This link joins shoulder and elbow of a robot that carries 175 kg, 1,500 a year. Measured from the shoulder axis and the robot's mid-plane, the shoulder gearbox's output (280 mm across, twelve M16 screws on a 224 mm circle) ends 110 mm to the right. A 110 × 34 mm support bearing sits at 302 to 336 mm. A balancer's 52 mm wide eye pulls with 57 kN on a pin 131 mm behind and 31 mm below the axis, 215 mm to the right. The elbow gearbox's output (250 mm across, 33 M10 threads) faces it 1,075 mm up, at 270 mm. Dampers meet it 180 to 242 mm from the shoulder axis and 170 to 212 mm from the elbow's. The drives peak at 15 and 11 kNm. A 28 mm cable bundle runs up inside, safe from weld spatter.

The arm must be stiff, hollow for the cables and forked at the heel for the balancer's eye. That is a cored casting. Ductile iron, sand cast with a 15 mm wall, gives the curved box in one piece; a weldment would need many plates and a jig.

At its narrowest the box is 250 × 215 mm. The drive's peak and the balancer together bend it with 15 + 57 × 0.135 = 22.7 kNm, or 25 MPa.

The heel's slot is 137 mm wide, and its inner end is rounded by 40 and 15 mm where the walls meet the box. The pin's bore cuts into the gearbox seat, so each of the twelve blind M16 holes has a recess for its own O-ring.

At the head, 33 screws pass a 38 mm wall in three clusters. At 43 kN each they hold 16 kNm by friction. Cast lugs meet the dampers. A 104 mm port in the left wall reaches the cable clamp. All seats are milled, and the rest is painted.

The model, in build123d:

```python
"""Lower arm."""

import math
from functools import cache
from typing import NamedTuple
from build123d import *

def point(face, level, u=0, v=0):
    return Vector(*{"X": (level, u, v), "Y": (u, level, v), "Z": (u, v, level)}[face[-1]])


def normal(face):
    return point(face, -1 if face[0] == "-" else 1)


def facing(face, level=0, u=0, v=0):
    """A place on a face, with its z axis looking out."""
    return Location(Plane(point(face, level, u, v), x_dir=(0, 1, 0) if face[1] == "X" else (1, 0, 0), z_dir=normal(face)))


def polar(radius, angle, centre=(0, 0)):
    return centre[0] + radius * math.cos(math.radians(angle)), centre[1] + radius * math.sin(math.radians(angle))


def ring(radius, count, first=0, centre=(0, 0)):
    return [polar(radius, first + 360 * k / count, centre) for k in range(count)]


def grid(us, vs):
    return [(u, v) for u in us for v in vs]


def box(u0, u1, v0, v1, radius=0):
    return [(u0, v0, radius), (u1, v0, radius), (u1, v1, radius), (u0, v1, radius)]


PITCH = {3: 0.5, 4: 0.7, 5: 0.8, 6: 1, 8: 1.25, 10: 1.5, 12: 1.75, 16: 2, 20: 2.5, 24: 3}
CLEARANCE = {3: 3.4, 4: 4.5, 5: 5.5, 6: 6.6, 8: 9, 10: 11, 12: 13.5, 16: 17.5}
HEAD = {3: (5.5, 2.5), 4: (7, 3), 5: (8.5, 4), 6: (10, 5), 8: (13, 6), 10: (16, 8), 12: (18, 10), 16: (24, 14)}  # ISO 4762: head, key
WASHERS = {8: (8.4, 16, 1.6), 16: (17, 28, 2.5)}  # ISO 7089 and ISO 7092: bore, outside, thickness


class Drilling(NamedTuple):
    """A hole of diameter d; with a pitch it is tapped so deep, and drilled three pitches further."""
    at: Vector
    way: Vector
    d: float
    depth: float
    pitch: float = 0
    reamed: bool = False


class Seat(NamedTuple):
    """A machined round pocket, from the level of its mouth to that of its floor."""
    face: str
    centre: tuple
    d: float
    mouth: float
    floor: float
    lead: float = 1


def holes(face, level, spots, d, depth, pitch=0, reamed=False):
    return [Drilling(point(face, level, *s), -normal(face), d, depth, pitch, reamed) for s in spots]


class Bolts(NamedTuple):
    """Screws whose heads bear at one level of a link, and pass through grip before their thread takes hold."""
    link: Location
    face: str
    level: float
    spots: list
    d: int
    length: float
    grip: float = 0
    sunk: float = 0
    fine: float = 0
    washer: float = 0

    def places(self):
        return [self.link * facing(self.face, self.level, *s) for s in self.spots]

    def bores(self, piece, start, d, depth, pitch=0):
        planes = [Plane((piece or self.link).inverse() * p) for p in self.places()]
        return [Drilling(p.origin - p.z_dir * start, -p.z_dir, d, depth, pitch) for p in planes]

    def clear(self, piece=None):
        return self.bores(piece, 0, CLEARANCE[self.d], self.grip + 1)

    def tapped(self, piece=None, depth=0):
        pitch = self.fine or PITCH[self.d]
        return self.bores(piece, self.grip, self.d, depth or math.ceil(self.length - self.grip + 2 * pitch), pitch)

    @property
    def skin(self):
        return self.level + (self.sunk if self.face[0] == "+" else -self.sunk)

    @property
    def bearing_d(self):
        return WASHERS[self.d][1] if self.washer and self.sunk else HEAD[self.d][0]

    def counterbores(self):
        return [Seat(self.face, s, self.bearing_d + 2, self.skin, self.level, 0) for s in self.spots]


SPOT_FACE, BLANK_LENGTH = 2, 6


def plugs(link, face, level, spots):
    """DIN 908 M16x1.5, on spot faces that are sunk into the skin at that level."""
    return Bolts(link, face, level + (-SPOT_FACE if face[0] == "+" else SPOT_FACE), spots, 16, 10, sunk=SPOT_FACE, fine=1.5)


def mounts(link, face, level, spots):
    return Bolts(link, face, level, spots, 6, 8)


def blanks(link, face, level, spots, d):
    return Bolts(link, face, level, spots, d, BLANK_LENGTH)  # blanking plugs in spare threads


def radial(axis, centre, radius, angle, level, d, depth, reamed=False):
    return [Drilling(point(axis, level, *polar(radius, angle, centre)), -point(axis, 0, *polar(1, angle)), d, depth, 0, reamed)]


GAUGE = (6, 8)  # a reamed hole on each side of a joint: they take the two pins of the mastering gauge when the axis is at zero


class Dowel(NamedTuple):
    """It stands half on each side of a joint face."""
    place: Location
    d: float
    length: float

    def hole(self, piece, way):
        face = Plane(piece.inverse() * self.place)
        return [Drilling(face.origin, face.z_dir * way, self.d, self.length / 2 + 1, reamed=True)]


OVERRUN = 1  # degrees from the end of a range to its damper


class Stop(NamedTuple):
    """A cast lug between two dampers; spread is the angle from its middle to the seat of the damper that it touches."""
    angle: float
    spread: float
    inner: float
    outer: float
    level: float
    height: float

    def lug(self, inner=0):
        corners = [Vector(r, way * self.height).rotate(Axis.Z, self.angle - way * self.spread) for way in (1, -1) for r in (inner or self.inner, self.outer)[::way]]
        return [(p.X, p.Y, 4) for p in corners]

    def seats(self, centre, low, high):
        return [Pos(point("Y", self.level, *centre)) * Rot(0, way * (self.spread + OVERRUN) - self.angle - turn, 0) * Pos((self.inner + self.outer) / 2, 0) * Rot(0, 90 - 90 * way, 0)
                for turn, way in ((low, 1), (high, -1))]


GROOVES = {2: (1.5, 2.65), 3: (2.5, 4.15)}  # an O-ring's cord, then depth and width of its groove


class ORing(NamedTuple):
    """It lies round a spigot of diameter d; or, with a way, in a face that looks that way along z, and d is its bore."""
    d: float
    level: float
    cord: float = 3
    way: int = 0

    @property
    def bore(self):
        return self.d if self.way else self.d - 2 * GROOVES[self.cord][0]

    @property
    def middle(self):
        return self.level - self.way * (GROOVES[self.cord][0] - self.cord / 2)

    @property
    def groove(self):
        (depth, width), r, z = GROOVES[self.cord], self.bore / 2, self.level
        return box(r, r + width, z, z - self.way * depth) if self.way else box(r, r + depth, z - width / 2, z + width / 2)


class Reducer(NamedTuple):
    """The output face is at z = 0 and the motor lies toward +z."""
    flange: float
    body: float
    output: float
    bore: float
    nose: float
    flange_from: float
    flange_to: float
    length: float
    cord: float
    seal_level: float
    face_bores: tuple = ()

    @property
    def seal(self):
        return ORing(self.body, self.seal_level, self.cord)

    @property
    def face_seals(self):
        return [ORing(d, 0, self.cord, -1) for d in self.face_bores]


SHOULDER = (-320, 780)
LOWER_ARM = 1075
POSE = (9, -65, 70, -25, 116, 0)
CENTRE = (0, 0)
ELBOW = (0, LOWER_ARM)
FRAME = Rot(0, 0, POSE[0])
LOWER = FRAME * Pos(point("Y", 0, *SHOULDER)) * Rot(0, -POSE[1], 0)
DRAFT = 2
RING_PRESS = 0.02
DAMPER = (60, 54, 50)
SMALL_DAMPER = (40, 54, 40)
REDUCER_2 = Reducer(395, 330, 280, 54, 12, 110, 145, 170, 3, 95, (180,))
REDUCER_3 = Reducer(325, 276, 250, 54, 12, 46, 76, 138, 3, 90, (106,))
SHEET = 3
CHEEK_OUT = 434
REDUCER_2_FACE = 110
EYE = (131, -31)  # the balancer's pin in the heel of the lower arm
OUTPUT_2_AT = LOWER * facing("-Y", REDUCER_2_FACE)
SUPPORT_FLOOR = 302
OUTPUT_2_SCREWS = Bolts(OUTPUT_2_AT, "+Z", 156, [polar(112, a + b) for a in (47, 167, 287) for b in (-27, -9, 9, 27)], 16, 180, 156, 14)
STOP_2 = Stop(110, 22, 180, 242, 71, DAMPER[2])
DOWEL_2 = Dowel(OUTPUT_2_AT * Pos(*polar(112, 107)), 12, 28)
FRAME_CLAMP_AT = FRAME * facing("+Y", CHEEK_OUT, 26, 664) * Rot(0, 0, 90)
ARM_PARTING, ARM_RIGHT, ARM_RIM, ARM_WALL = 278, 335, 338, 15
HEEL_FACE, HEAD_FACE, REDUCER_3_FACE, HEAD_RECESS, FORK_GAP = 104, 264, 270, 308, (153, 290)
ARM_ROWS = [(-70, -50, 50, 118, 18), (0, -122, 92, 117, 22), (80, -178, 100, 116, 30), (170, -203, 78, 116, 36), (290, -210, 40, 120, 40), (400, -198, 78, 132, 42), (520, -174, 130, 147, 44),
            (650, -158, 166, 153, 44), (800, -153, 197, 153, 44), (950, -158, 212, 153, 40), (1050, -150, 196, 153, 30), (1110, -135, 160, 153, 24), (1160, -100, 105, 153, 20)]
HEEL_EAR = [(-104, -104, 100), (190, -92, 56), (190, 22, 50), (60, 110, 60), (-104, 110, 100)]
HEEL_LOBE = box(40, 188, -88, 26, 56)
HEEL_SLOT = [(-270, -220), (260, -220), (260, 170), (40, 128, 60), (-60, 95, 60), (-270, 95)]
HEEL_FILLET, EAR_FILLET, EAR_WALL = 40, 15, box(FORK_GAP[1], ARM_RIM, 0, 78)
HEEL_WALL, LUG_FLARE, LUG_ROOT = [(100, 0), (FORK_GAP[0], 0), (FORK_GAP[0], 255, 100), (130, 370), (100, 370)], 103, 122
HEAD_RADIUS, HEEL_RADIUS = 156, 162
ELBOW_SCOOP = [(0, 100), (330, 100), (245, HEAD_FACE + 4, 30), (0, HEAD_FACE + 4)]
ARM_PORT, ARM_PORT_D = (-50, 490), 104
ARM_BUTTONS, LEFT_BUTTONS, LEFT_BUTTON_FACE, ARM_RIB, ARM_RIB_FACE = grid((-62, 90), (510,)), [(-119, 380), (34, 372)], 125, box(-140, 35, 556, 580, 11), 140
HEAD_BEARINGS, HEAD_BUTTON = (28, 148, 268), (7, 1150)
HEAD_POCKET = [(56, -15, 20), (74, -42, 30), (106, -61, 11), (133, 0, 118), (106, 61, 11), (74, 42, 30), (56, 15, 20)]  # the milled seat of a cluster of screws
ARM_BLANKS = [blanks(LOWER, "-Y", ARM_RIB_FACE, [(23, 568)], 8), blanks(LOWER, "+Y", ARM_RIM, ARM_BUTTONS, 12), blanks(LOWER, "+Y", HEAD_RECESS + 5, [HEAD_BUTTON], 12)]
ARM_CLAMP_AT = LOWER * facing("+Y", ARM_RIM, 28, 825)
ARM_MOUNTS = mounts(LOWER, "-Y", 270, [(-50, 490)])
OUTPUT_3_AT = LOWER * facing("-Y", REDUCER_3_FACE, *ELBOW)
OUTPUT_3_SCREWS = Bolts(LOWER, "+Y", HEAD_RECESS, [polar(r, a + step * (k - (n - 1) / 2), ELBOW) for a in HEAD_BEARINGS for r, n, step in ((110, 5, 12), (89, 4, 15), (68, 2, 20)) for k in range(n)],
                        10, 55, HEAD_RECESS - REDUCER_3_FACE, 2)
ARM_PLUG = plugs(LOWER, "+Y", HEAD_RECESS + 2, [ELBOW])
DOWEL_3 = Dowel(OUTPUT_3_AT * Pos(*polar(100, 88)), 12, 28)
STOP_3 = Stop(205, 25, 170, 212, 231, SMALL_DAMPER[2])
SYNC_BEARING = 230
SYNC_SCREWS = Bolts(LOWER, "+Y", FORK_GAP[0] + SHEET, [polar(r, SYNC_BEARING + a) for r, a in grid((128, 144), (-12.5, -5.5))], 5, 12, SHEET)
PIN_AT = LOWER * facing("+Y", 0, *EYE)
PIN_SCREWS = Bolts(PIN_AT, "+Z", 346, ring(40, 2, 90), 8, 25, 8)
GUARD_SCREWS = Bolts(LOWER, "+Y", ARM_RIM + 5, [polar(147, a, ELBOW) for a in (40, 85, 130)], 5, 16, 5)
HEEL_SEAL = ORing(20, 0, 2, 1)
HEEL_SEAL_SEATS = [Seat("-Y", spot, HEEL_SEAL.d + 2 * HEEL_SEAL.cord + 0.5, REDUCER_2_FACE, REDUCER_2_FACE + GROOVES[HEEL_SEAL.cord][0], 0) for spot in OUTPUT_2_SCREWS.spots]
ARM_SEATS = [Seat("-Y", CENTRE, REDUCER_2.output, HEEL_FACE, REDUCER_2_FACE), Seat("-Y", ELBOW, REDUCER_3.output, HEAD_FACE, REDUCER_3_FACE),
             Seat("-Y", EYE, 50, HEEL_FACE, FORK_GAP[0] + 1, 0), Seat("+Y", CENTRE, 110 - RING_PRESS, ARM_RIM, SUPPORT_FLOOR), Seat("+Y", EYE, 60, ARM_RIM, FORK_GAP[1] - 1)]
CLAMP_PLATE_THICK = 8
CLAMP_PLATE_SCREWS = [Bolts(at, "+Z", CLAMP_PLATE_THICK, spots, 8, 20, CLAMP_PLATE_THICK) for at, spots in ((FRAME_CLAMP_AT, grid((-47,), (-35, 35))), (ARM_CLAMP_AT, grid((-82, 82), (0,))))]


def outline(corners):
    """A sketch through the corners, each rounded by its radius."""
    stops = []
    for before, (u, v, *radius), after in zip(corners[-1:] + corners[:-1], corners, corners[1:] + corners[:1]):
        at = Vector(u, v)
        if not any(radius):
            stops.append((at,))
            continue
        a, b = (Vector(*before[:2]) - at).normalized(), (Vector(*after[:2]) - at).normalized()
        half = math.acos(a.dot(b)) / 2
        run, rise = radius[0] / math.tan(half), radius[0] / math.sin(half) - radius[0]
        stops.append((at + a * run, at + (a + b).normalized() * rise, at + b * run))
    with BuildSketch() as sketch:
        with BuildLine():
            for stop, following in zip(stops, stops[1:] + stops[:1]):
                if len(stop) == 3:
                    ThreePointArc(*stop)
                Line(stop[-1], following[0])
        make_face()
    return sketch.face()


def plane(axis, level):
    return {"X": Plane.YZ.offset(level), "Y": Plane.XZ.offset(-level), "Z": Plane.XY.offset(level)}[axis]


def pad(axis, corners, start, end, taper=0, edge=0, foot=0, mode=Mode.ADD):
    """Extrudes an outline along an axis; it narrows toward its end, whose edge is rounded, as its foot may be."""
    way = point(axis, end - start).normalized()
    with BuildPart() as feature:
        extrude(plane(axis, start) * outline(corners), abs(end - start), dir=way)
        if taper:
            draft([f for f in feature.faces() if abs(f.normal_at().dot(way)) < 0.5], Plane(point(axis, start), z_dir=way), taper)
        for radius, which in ((edge, -1), (foot, 0)):
            if radius:
                fillet(feature.faces().sort_by(Axis((0, 0, 0), way))[which].edges(), radius)
    add(feature.part, mode=mode)


def turned(profile, axis="Z", centre=CENTRE, sweep=360, mode=Mode.ADD):
    """Revolves a profile about an axis."""
    with BuildPart() as feature:
        revolve(Plane.XZ * outline(profile), Axis.Z, sweep)
    add(facing("+" + axis, 0, *centre) * feature.part, mode=mode)


def boss(axis, centre, d, start, end, taper=0, edge=0, mode=Mode.ADD):
    narrow = d / 2 - abs(end - start) * math.tan(math.radians(taper))
    turned([(0, start), (d / 2, start), (narrow, end, edge), (0, end)], axis, centre, mode=mode)


def bore(seats):
    for s in seats:
        r, inward = s.d / 2, math.copysign(1, s.floor - s.mouth)
        mouth = [(r + s.lead, s.mouth), (r, s.mouth + inward * s.lead)] if s.lead else [(r, s.mouth)]
        turned([(0, s.mouth), *mouth, (r, s.floor), (0, s.floor)], s.face[1], s.centre, mode=Mode.SUBTRACT)


@cache
def drilled_room(d, depth, pitch):
    r, full = (d - pitch) / 2, depth + 3 * pitch
    with BuildPart() as room:
        turned([(0, -0.5), (d / 2, -0.5), *([(d / 2, depth), (r, depth)] if pitch else []), (r, full), (0, full + 0.6 * r)])
    return room.part


def drill(drillings):
    add([Plane(h.at, z_dir=h.way) * drilled_room(h.d, h.depth, h.pitch) for h in drillings], mode=Mode.SUBTRACT)


def flowing(rows, count):
    """Rows at even steps, on curves through the given ones that never overshoot."""
    rates = [[(q - p) / (b[0] - a[0]) for p, q in zip(a, b)] for a, b in zip(rows, rows[1:])]
    slopes = [rates[0], *([2 * p * q / (p + q) if p * q > 0 else 0 for p, q in zip(a, b)] for a, b in zip(rates, rates[1:])), rates[-1]]
    for i in range(count):
        s = rows[0][0] + (rows[-1][0] - rows[0][0]) * i / (count - 1)
        k = max(n for n in range(len(rates)) if rows[n][0] <= s)
        h = rows[k + 1][0] - rows[k][0]
        t = (s - rows[k][0]) / h
        yield [(1 + 2 * t) * (1 - t) ** 2 * a + t * (1 - t) ** 2 * h * p + t * t * (3 - 2 * t) * b + t * t * (t - 1) * h * q
               for a, b, p, q in zip(rows[k], rows[k + 1], slopes[k], slopes[k + 1])]


def arm_section(z, front, back, left, bevel, wall=0):
    front, back, left, right = front + wall, back - wall, left + wall, ARM_RIGHT - wall
    lean, round_ = (ARM_PARTING - left) * math.tan(math.radians(DRAFT)), 26 - wall
    bevel -= 0.55 * wall
    return plane("Z", z) * outline([(front, ARM_PARTING), (front + lean, left, round_), (back - lean, left, round_), (back, ARM_PARTING),
                                    (back - 2, right, round_ - 6), (front + 1.5 * bevel, right, 20), (front + 1, right - bevel, 8)])


def lower_arm_body():
    with BuildPart() as body:
        loft([arm_section(*row) for row in flowing(ARM_ROWS, 26)])
        turned(ELBOW_SCOOP, "Y", ELBOW, mode=Mode.SUBTRACT)
        boss("Y", ELBOW, 2 * HEAD_RADIUS, ARM_PARTING, ARM_RIM, DRAFT, 3)
        boss("Y", ELBOW, 2 * HEAD_RADIUS, ARM_PARTING, HEAD_FACE, DRAFT)
        boss("Y", ELBOW, 268, ARM_RIM + 1, HEAD_RECESS + 2, 12, 5, mode=Mode.SUBTRACT)
        boss("Y", CENTRE, 2 * HEEL_RADIUS, FORK_GAP[0] + 1, HEEL_FACE, DRAFT)
        pad("Y", HEEL_LOBE, FORK_GAP[0] + 1, HEEL_FACE + 4, DRAFT, 5)
        pad("Y", HEEL_EAR, FORK_GAP[1] - 1, ARM_RIM, DRAFT)
        for centre, level in ((CENTRE, HEEL_FACE), (ELBOW, HEAD_FACE)):
            boss("Y", centre, 100, level - 1, level + 14, 15, 3, mode=Mode.SUBTRACT)
        for spot in ARM_BUTTONS + [(h.at.X, h.at.Z) for h in CLAMP_PLATE_SCREWS[1].tapped(LOWER)]:
            boss("Y", spot, 38, ARM_RIGHT - 8, ARM_RIM, 10)
        for spot in LEFT_BUTTONS:
            boss("Y", spot, 34, LEFT_BUTTON_FACE + 14, LEFT_BUTTON_FACE, 10, 1.5)
        boss("Y", HEAD_BUTTON, 48, HEAD_RECESS, ARM_BLANKS[2].level, 20)
        pad("Y", ARM_RIB, 160, ARM_RIB_FACE, 8, 2)
        pad("Y", STOP_2.lug(), LUG_FLARE, STOP_2.level - DAMPER[1] / 2, 1.2)
        pad("Y", STOP_2.lug(), LUG_FLARE, LUG_ROOT, -35)
        with Locations(point("Y", 0, *ELBOW)):
            pad("Y", STOP_3.lug(), ARM_PARTING, STOP_3.level - SMALL_DAMPER[1] / 2, 1.2)
            for end in (HEAD_FACE + 5, HEAD_RECESS):
                pad("Y", STOP_3.lug(135), ARM_PARTING, end, 1.2)
    return body.part


def lower_arm_room():
    """The harness runs through the arm, from the forked heel to the scoop at the elbow."""
    with BuildPart() as room:
        loft([arm_section(*row, ARM_WALL) for row in flowing(ARM_ROWS, 26) if 0 < row[0] < 1030])
        turned([(0, 100), (350, 100), (254, HEAD_FACE + 19, 20), (170, HEAD_FACE + 19, 12), (170, ARM_RIM), (0, ARM_RIM)], "Y", ELBOW, mode=Mode.SUBTRACT)
        for wall in (HEEL_WALL, EAR_WALL):
            pad("X", wall, -260, 260, mode=Mode.SUBTRACT)
        pad("Z", box(-118, 140, 172, 258, 36), 700, 900)
        boss("Y", ARM_MOUNTS.spots[0], 40, ARM_RIGHT, ARM_MOUNTS.level, 4, mode=Mode.SUBTRACT)
        pad("Y", HEEL_SLOT, *FORK_GAP, edge=EAR_FILLET, foot=HEEL_FILLET)
        boss("Y", ARM_PORT, ARM_PORT_D, 190, 100, DRAFT)
        boss("Y", CENTRE, 96, FORK_GAP[1] - 10, ARM_RIM + 30, DRAFT)
    return room.part


ARM_PILOTS = holes("-Y", HEEL_FACE + 14, [CENTRE], 9, 36)
ARM_HOLES = (OUTPUT_2_SCREWS.tapped(LOWER, 27) + ARM_PLUG.tapped(depth=36) + OUTPUT_3_SCREWS.clear() + CLAMP_PLATE_SCREWS[1].tapped(LOWER, 22)
             + [h for b in (PIN_SCREWS, GUARD_SCREWS, ARM_MOUNTS, SYNC_SCREWS) for h in b.tapped(LOWER)] + [h for b, depth in zip(ARM_BLANKS, (10, 24, 12)) for h in b.tapped(depth=depth)]
             + DOWEL_2.hole(LOWER, -1) + DOWEL_3.hole(LOWER, -1) + radial("Y", CENTRE, STOP_2.outer, STOP_2.angle, 56, *GAUGE, True) + radial("Y", ELBOW, HEAD_RADIUS, 90, 286, *GAUGE, True))

with BuildPart() as arm:
    add(lower_arm_body())
    add(lower_arm_room(), mode=Mode.SUBTRACT)
    bore(ARM_SEATS + HEEL_SEAL_SEATS + ARM_PLUG.counterbores())
    with Locations([Pos(point("Y", 0, *ELBOW)) * Rot(0, -a, 0) for a in HEAD_BEARINGS]):
        pad("Y", HEAD_POCKET, HEAD_RECESS, OUTPUT_3_SCREWS.skin, mode=Mode.SUBTRACT)
    drill(ARM_PILOTS + ARM_HOLES)

result = arm.part
```
